For an oil-cooled battery cabinet, 500 a year, we need the line from the evaporator to the foot of the supply riser. It carries 25 l/min of mineral oil at up to 1.5 bar. The datum is the bottom of the evaporator's outlet socket, with x to the right, y rearward and z up. The socket has a 28.1 mm bore, is 22 mm deep and opens rearward; no spanner reaches it. The riser is a 28 mm tube that ends at x 423, y 306.5, z 299 mm and points down; the joint there needs 22 mm of straight pipe. The sump's lid ends 21 mm left of the socket's axis, and the condensing unit begins 68 mm right of it. The compressor's top is at z 186 mm, and the deck above at 352 mm.

One bent tube avoids every joint but the two at its ends. I take 28 x 1.5 mm stainless 304, the riser's size. Its 25 mm bore keeps the oil at 0.85 m/s, and 1.5 bar hardly loads the wall.

The pipe runs 306.5 mm straight back, between the sump, whose lid it clears by at least 7 mm, and the condensing unit. It climbs to z 214 mm, where its underside is 14 mm higher than the compressor's top, crosses 423 mm to the right and turns up to the riser, stopping 4 mm short of it.

All three bends are right angles of 56 mm radius, twice the diameter, so one bending tool makes them without flattening the tube. The last leg is 81 mm long, which leaves 25 mm straight after the bend for the joint. The other end is plain and is brazed into its socket.

The part in build123d (millimetres):

```python
"""Feed pipe."""

from build123d import *

SIDES = (-1, 1)
WALL_T = 2.5
BULKHEAD_Y = 890
TUB_T = 3
BEARER_H = 20
STACK_Z = TUB_T + BEARER_H
SPARGE_D = 20
OUTLET_Z = 205
INLET_Z = STACK_Z + SPARGE_D / 2
EVAPORATOR_X = -62
EVAPORATOR_Z = 405
EVAPORATOR = (76, 310, 78)
EVAPORATOR_PORTS = (42, 278)
EVAPORATOR_STUB = 20
EVAPORATOR_Y = BULKHEAD_Y + WALL_T
STUB_Y = EVAPORATOR_Y + EVAPORATOR[2] + EVAPORATOR_STUB
OIL_X, GAS_X = (EVAPORATOR_X + s * EVAPORATOR_PORTS[0] / 2 for s in SIDES)
LOW_Z, HIGH_Z = (EVAPORATOR_Z + s * EVAPORATOR_PORTS[1] / 2 for s in SIDES)
UNION_SEAT = 8
OIL_PIPE = (28, 1.5, 56)
RISER_Y = 1305
FEED_Z = 480
RISERS = {"Supply": (340, 28, 1.5, 565, 16, INLET_Z), "Return": (-365, 42.4, 2, 552, 25, OUTLET_Z)}  # x, tube, wall, foot, branch, the port's height on a pack
CUT = Mode.SUBTRACT


def bent_pipe(points, d, wall, radius):
    """A tube through points, with its first end at the origin."""
    with BuildPart() as pipe:
        with BuildLine() as path:
            FilletPolyline(*[Vector(p) - Vector(points[0]) for p in points], radius=radius)
        with BuildSketch(Plane(path.line @ 0, z_dir=path.line % 0)):
            Circle(d / 2)
            Circle(d / 2 - wall, mode=CUT)
        sweep(path=path.line)
    return pipe.part


PIPE_Y = STUB_Y + UNION_SEAT
FEED_X = RISERS["Supply"][0]
FEED_TOP = RISERS["Supply"][3] - 4
FEED_RUN = [(OIL_X, PIPE_Y, LOW_Z), (OIL_X, RISER_Y, LOW_Z), (OIL_X, RISER_Y, FEED_Z), (FEED_X, RISER_Y, FEED_Z), (FEED_X, RISER_Y, FEED_TOP)]

result = bent_pipe(FEED_RUN, *OIL_PIPE)
```
